Datum: the paddle shaft's axis and the handle's centre plane.

- Turns with a pallet truck's thumb paddles, carries the speed sensor's magnet, and returns the paddles to neutral.
- Shaft: square steel bar, 7.94 mm, turning 15 degrees each way. The paddles' inner ends are 24 mm to each side.
- Return spring: 10 mm outside, fitted upright 17 mm ahead of the axis between two fixed seats 18 mm apart, with 9.6 N of preload. Both seats have a 6.2 mm slot on the centre plane. The rotor must compress the spring in either direction.
- Magnet: 6 mm in diameter, 3 mm thick, facing rearwards, its rear face 20 mm behind the axis and 6 mm right of the centre plane. A circuit board is 23.4 mm behind the axis.
- Fixed stops: 19.9 mm above and below the axis, about 18 mm ahead.
- Hard thumb push: 2 N·m.
- 2,000 a year.

Hub, spring window, stops and magnet pocket all fit in one moulding of glass-filled nylon, pulled along the shaft.

A 4 mm plate runs in the seats' slots. Its window is 18 mm high, the same as the fitted spring, so the spring touches both ends at neutral and the rotor has no free play. Whichever way it turns, one end of the window lifts the spring off a fixed seat. The plate's outer corners meet the stops at 15 degrees; 2 N·m makes about 110 N there.

The hub reaches 23.8 mm to each side and so fills the space between the paddles. Its square hole narrows from 8.44 mm at the ends to about 8.02 mm in the middle: the taper frees the mould's cores, and the middle leaves the bar only 0.08 mm of play.

The magnet's pocket opens sideways, along the pull, so the mould needs no slide. The rotor's rear corners stay more than 1 mm off the board through the whole turn.

The model, in CadQuery:

```python
"""Throttle rotor. The centring spring lies in a window ahead of the shaft, and the magnet in a pocket behind it.

X points ahead, Y up, and Z along the shaft to the right.
"""

from math import radians, tan
import cadquery as cq

PADDLE_Y = (32, 57, 75)
SQUARE = 7.938
ROTOR_R = 27
CENTRING_X = 17
CENTRING_SPRING = (10, 0.8, 18)
ROTOR_MAGNET = (-20, -6)


def boss(d, length, draft):
    """A cylinder that stands on the XY plane and narrows upwards by the draft."""
    top = d / 2 - length * tan(radians(draft))
    return (
        cq.Workplane("XZ")
        .polyline([(0, 0), (d / 2, 0), (top, length), (0, length)])
        .close()
        .revolve(360, (0, 0), (0, 1))
    )


x, y = ROTOR_MAGNET
outside, _, length = CENTRING_SPRING

half = [(x - 1.5, 4.8), (x + 6, 4.8), (10, 14.5), (ROTOR_R, 14.5)]
plate = (
    cq.Workplane("XY")
    .polyline(half + [(px, -py) for px, py in reversed(half)])
    .close()
    .extrude(2)
    .edges("|Z")
    .edges(cq.selectors.BoxSelector((9, -15, -1), (11, 15, 3)))
    .fillet(6)
)
window = (
    cq.Workplane("XY")
    .center(ROTOR_R / 2, 0)
    .rect(ROTOR_R, length)
    .extrude(2)
    .intersect(cq.Workplane("XY").circle(ROTOR_R - 2.7).extrude(2))
)
rotor = (
    plate.cut(window)
    .union(cq.Workplane("XY").circle(CENTRING_X - outside / 2 - 0.5).extrude(2))
    .intersect(cq.Workplane("XY").circle(ROTOR_R).extrude(2))
    .union(boss(15.5, PADDLE_Y[0] - 8.2, draft=1))
)

square = (
    cq.Workplane("XY", origin=(0, 0, PADDLE_Y[0] - 8))
    .rect(SQUARE + 0.5, SQUARE + 0.5)
    .extrude(-(PADDLE_Y[0] - 8), taper=0.5)
)
rotor = rotor.cut(square)
rotor = rotor.union(rotor.mirror("XY"))

holder = (
    cq.Workplane("XY", origin=(x + 1.5, 0, 2))
    .rect(6, 9.6)
    .extrude(1.5 - y, taper=0.6)
)
pocket = (
    cq.Workplane("XY", origin=(x + 1.5, 0, 3.5 - y))
    .rect(3.2, 6.2)
    .extrude(-6.5, taper=0.6)
)
result = rotor.union(holder).cut(pocket)
```
